Both ends of a small air valve are closed by plastic casings. One gasket design has to seal either end. Positions are x,z in mm from the valve's axis.

- The valve body's end face is flat. In it are a piston chamber at 0,0, with a mouth 18.8 across, and two air passages of 4 mm at 2.5,13 and -4,13.
- The casing has a recess 0.8 deep, from -11.25,-13.2 to 11.25,21. The rim round the recess bears on the body.
- Two M2.5 screws pass at 8.75,18.25 and -8.75,-10.5.
- The piston's face, 17.75 across, comes 0.3 mm into the gap at the end of its stroke.
- Chamber and passages hold up to 7 bar, 9 at proof, each at its own pressure.
- Filtered air, 5 to 50 °C, no movement between the faces.
- Each valve takes two, which makes 140,000 a year.

Three openings at different pressures have to be sealed by two small screws, so only narrow beads are squeezed. Each opening has a bead 1.4 mm wide round it. The beads are 1 mm high and the recess closes them to 0.8, a squeeze of 20 % that the casing's rim sets.

Where openings lie close, their beads run into one another. Between the two passages there is 2.5 mm of rubber, less than two full beads, and it seals both.

The web that joins the beads is 0.8 mm thick, just the height of the gap, so the screws spend no force on it. It fills the recess to within 0.15 mm all round, which places the gasket while the casing goes on.

A large hole of 18.8 mm, like the chamber's mouth, would give the piston's face 0.5 mm to spare a side before the bead is squeezed. The web behind the bead already fills the gap, so the squeezed bead can swell nearly 0.4 mm into the hole, and the gasket can lie 0.15 mm off centre. Together they would use up the 0.5 mm, and the piston might nip the rubber. So the hole is 19.3 mm across, which leaves over 0.2 mm a side. Its bead is still 1.4 mm wide and ends just inside the web's edge. Between this hole and the nearer passage there is 1.6 mm of rubber, more than a full bead.

It is pressed from nitrile rubber. Both faces are alike, so the same part, turned over, fits the other end.

The model, in CadQuery:

```python
"""Casing gasket, drawn lying flat from the valve's axis: x is the brief's x, y is the brief's z, and z is the thickness."""

import cadquery as cq

GASKET = 1
SQUEEZED = 0.8
WEB = 0.8
BEAD = 1.4
DECK = 57
VALVE_Z = 72
VALVE_W = 24.5
VALVE_TOP = 22
CASING_SOLE = DECK + SQUEEZED - VALVE_Z
PISTON_D = 18
PASSAGE_D, PASSAGE_Z, SUPPLY_X, SIGNAL_X = 4, 13, 2.5, -4       # the two air passages
CASING_SCREWS = [(8.75, 18.25), (-8.75, -10.5)]
INSET = 1.15

# The large hole keeps the squeezed bead clear of the piston's face
rounds = [(0, 0, PISTON_D + 1.3), (SUPPLY_X, PASSAGE_Z, PASSAGE_D), (SIGNAL_X, PASSAGE_Z, PASSAGE_D)]

# A thin web with a bead round each window
result = (
    cq.Workplane("XY", origin=(0, (CASING_SOLE + VALVE_TOP) / 2, (GASKET - WEB) / 2))
    .box(VALVE_W - 2 * INSET, VALVE_TOP - CASING_SOLE - 2 * INSET, WEB, centered=(True, True, False))
    .edges("|Z")
    .fillet(0.6)
    .faces(">Z")
    .workplane(origin=(0, 0, 0))
    .pushPoints(CASING_SCREWS)
    .hole(2.6)
)

for x, y, d in rounds:
    result = result.union(cq.Workplane("XY").center(x, y).circle(d / 2 + BEAD).extrude(GASKET))

for x, y, d in rounds:
    result = result.cut(cq.Workplane("XY").center(x, y).circle(d / 2).extrude(GASKET))
```
